- One bent wall of a guitar body, from tail to neck. 20,000 a year.
- Datum: tail end, middle line, outer face of the top.
- Outline: 480 mm long; half widths 198 mm (lower bout), 137 mm (waist), 146 mm (upper bout); tightest radius 54 mm.
- Ends: 4 mm from the middle at the tail, 10.5 mm at the neck, each glued to a block.
- Top, 3 mm thick, and back, 2.5 mm thick, are glued on the edges and on 5 x 14 mm linings, which are glued inside the wall along both edges. The top's outer face is arched across its width to a radius of 9000 mm, the back's along its length to 6000 mm. Body depth is 108 mm at the tail, 86 mm at the neck.
- A 1.5 x 5.5 mm edging is let in round both outer corners.
- Brace tips 2.3 mm high pass into the wall. Top: 8 mm wide at 84 and 374 mm from the tail, 49 degrees to the middle line; 13 mm wide at 398 mm, square across. Back: 7 mm wide at 99, 183, 268 and 352 mm.
- The bolted neck presses on its end. Humidity 35 to 65%.

The wall has to hold a curve for years in changing humidity, so I use three mahogany veneers, 2.5 mm thick together, glued in a hot form. The 54 mm corner is more than 60 times the thickness of one veneer, so they bend without trouble.

The blank has 1.5 mm to spare on each edge. Once the wall is glued into the rim, its edges are trued to the curves of top and back, and the notches are cut in the same setting. They are 0.2 mm wider than the braces and 2.35 mm deep, so each tip sits on its floor with a thin glue line.

The rebates for the edging come last, on the closed body. They are 1.55 mm deep into the wall and leave a lip 0.95 mm thick under top and back.

CAD program (CadQuery, mm):

```python
"""Bass side. Top and back are glued on its edges; the bindings' rebates leave a lip under each."""

from math import asin, atan, cos, degrees, radians, sqrt, tan
import cadquery as cq

GLUE = 0.05
FIT = 0.2
BODY_L, DEPTH_TAIL, DEPTH_NECK = 480, 108, 86
RIM = [(0, 0), (75, 0), (175, 21), (211, 146), (132, 283), (148, 392), (137, 467), (70, BODY_L), (0, BODY_L)]  # corners of the half outline
RIM_R = [350, 90, 165, 130, 220, 54, 250]  # radius at each corner, from the tail
TOP_T, TOP_R = 3, 9000  # arched across its width only
BACK_T, BACK_R = 2.5, 6000  # arched along its length only
SIDE_T, TAIL_STRIP_W = 2.5, 8
BINDING_T = 1.5
BINDING_H = 5.5
NECK_BLOCK_T = 45
TAIL_BLOCK_T = 16
BRACE_W = 8
BRACE_END = 2.3
TIP_RUN = 26
X_Y = 250
X_ANGLE = 49
CROSS_Y = 398
CROSS_W = 13
BACK_BRACES = 4
BACK_BRACE_W = 7
TENON_W = 20
MORTISE_W = TENON_W + 1
REBATE = BINDING_T + GLUE
BLOCK_Y = BODY_L - SIDE_T - GLUE - NECK_BLOCK_T
CHORD = cq.Vector(0, BODY_L, DEPTH_TAIL - DEPTH_NECK)
BACK_AXIS = (
    cq.Vector(0, 0, -DEPTH_TAIL)
    + CHORD * 0.5
    + cq.Vector(1, 0, 0).cross(CHORD.normalized()) * sqrt(BACK_R**2 - CHORD.Length**2 / 4)
)
BAY = (BLOCK_Y - SIDE_T - TAIL_BLOCK_T + BACK_BRACE_W) / (BACK_BRACES + 1)
BACK_BRACE_Y = [SIDE_T + TAIL_BLOCK_T - BACK_BRACE_W / 2 + BAY * (i + 1) for i in range(BACK_BRACES)]


def top_z(x, down=0):
    """Height at x of the arch that lies so far down from the top's outer face."""
    return sqrt((TOP_R - down) ** 2 - x * x) - TOP_R


def back_z(y, up=0):
    """Height at y of the arch that lies so far up from the back's outer face."""
    return BACK_AXIS.z - sqrt((BACK_R - up) ** 2 - (y - BACK_AXIS.y) ** 2)


def turn(axis, angle):
    return cq.Location((0, 0, 0), axis, angle)


def on_back(y):
    tilt = degrees(asin((y - BACK_AXIS.y) / (BACK_R - BACK_T)))
    return cq.Location((0, y, back_z(y, BACK_T))) * turn((1, 0, 0), tilt)


def under_top(y, angle=0):
    """A place on the middle of the top's underside, +Z down."""
    return cq.Location((0, y, top_z(0, TOP_T + GLUE))) * turn((0, 0, 1), angle) * turn((1, 0, 0), 180)


def below_top(down):
    half = BODY_L / 2
    return (
        cq.Workplane("XZ", origin=(0, -20, 0))
        .moveTo(-half, top_z(-half, down))
        .threePointArc((0, top_z(0, down)), (half, top_z(half, down)))
        .lineTo(half, -2 * DEPTH_TAIL)
        .lineTo(-half, -2 * DEPTH_TAIL)
        .close()
        .extrude(-BODY_L - 40)
    )


def above_back(up):
    return (
        cq.Workplane("YZ", origin=(-BODY_L / 2, 0, 0))
        .moveTo(-10, back_z(-10, up))
        .threePointArc((BODY_L / 2, back_z(BODY_L / 2, up)), (BODY_L + 10, back_z(BODY_L + 10, up)))
        .lineTo(BODY_L + 10, 10)
        .lineTo(-10, 10)
        .close()
        .extrude(BODY_L)
    )


def between(down, up):
    return below_top(down).intersect(above_back(up))


def outline(inset=0):
    """All that lies within the outline, deeper than the body."""
    corners = [cq.Vector(x, y) for x, y in RIM[1:-1]] + [cq.Vector(-x, y) for x, y in RIM[-2:0:-1]]
    radii = RIM_R + RIM_R[::-1]
    depth = DEPTH_TAIL + BINDING_H
    path = cq.Workplane("XY", origin=(0, 0, -depth)).moveTo(0, 0)
    for i, (corner, radius) in enumerate(zip(corners, radii)):
        into = (corner - corners[i - 1]).normalized()
        out = (corners[(i + 1) % len(corners)] - corner).normalized()
        run = radius * tan(into.getAngle(out) / 2)
        start, end = corner - into * run, corner + out * run
        path = path.lineTo(start.x, start.y).tangentArcPoint((end.x, end.y), relative=False)
    path = path.close()
    if inset:
        path = path.offset2D(-inset)
    return path.extrude(2 * depth)


def crossings(place, inset):
    """How far along the X axis of place the outline lies, the crossing behind first."""
    origin = cq.Vector(*place.toTuple()[0])
    direction = cq.Vector(*(place * cq.Location((1, 0, 0))).toTuple()[0]) - origin
    start = cq.Vector(origin.x, origin.y, 0)
    line = cq.Edge.makeLine(start - direction * BODY_L, start + direction * BODY_L)
    inside = line.intersect(outline(inset).val())
    return sorted((v.Center() - start).dot(direction) for v in inside.Vertices())


def bow(angle):
    """A brace at this angle follows the top's arch by bow * x**2."""
    return cos(radians(angle)) ** 2 / (2 * TOP_R)


X_ANGLES = [side * X_ANGLE - 90 for side in (1, -1)]  # +X runs down the treble leg, and down the bass leg
TOP_TUCKED = [(under_top(X_Y, angle), BRACE_W, bow(angle)) for angle in X_ANGLES] + [(under_top(CROSS_Y), CROSS_W, bow(0))]
BACK_TUCKED = [(on_back(y) * cq.Location((0, 0, GLUE)), BACK_BRACE_W, 0) for y in BACK_BRACE_Y]


def band(inset, thickness):
    """A wall on the outline, deeper than the body."""
    return outline(inset).cut(outline(inset + thickness))


def seats(braces):
    """The floor of the notch for each end of each brace, and its width."""
    return [
        (
            place
            * cq.Location((x, 0, curve * x * x))
            * turn((0, 1, 0), -degrees(atan(2 * curve * x)))
            * cq.Location((0, 0, BRACE_END + GLUE)),
            width + FIT,
        )
        for place, width, curve in braces
        for x in crossings(place, SIDE_T)
    ]


def side_blank():
    """The bass half of the wall, which stops short of the middle at neck and tail."""
    treble = cq.Workplane("XY").box(BODY_L, 3 * BODY_L, BODY_L, centered=(False, True, True))
    mortise = cq.Workplane("XY").box(MORTISE_W, BODY_L, BODY_L)
    return (
        band(0, SIDE_T)
        .cut(treble.translate((-TAIL_STRIP_W / 2, 0, 0)))
        .cut(mortise.translate((0, BODY_L, 0)))
        .intersect(between(TOP_T + GLUE, BACK_T + GLUE))
    )


part = side_blank().cut(band(-1, REBATE + 1).cut(between(BINDING_H + GLUE, BINDING_H + GLUE)))

for floor, width in seats(TOP_TUCKED + BACK_TUCKED):
    notch = (
        cq.Workplane("XY")
        .box(2 * TIP_RUN, width, 2 * BRACE_END)
        .translate((0, 0, -BRACE_END))
    )
    part = part.cut(cq.Workplane(obj=notch.val().moved(floor)))

result = part
```
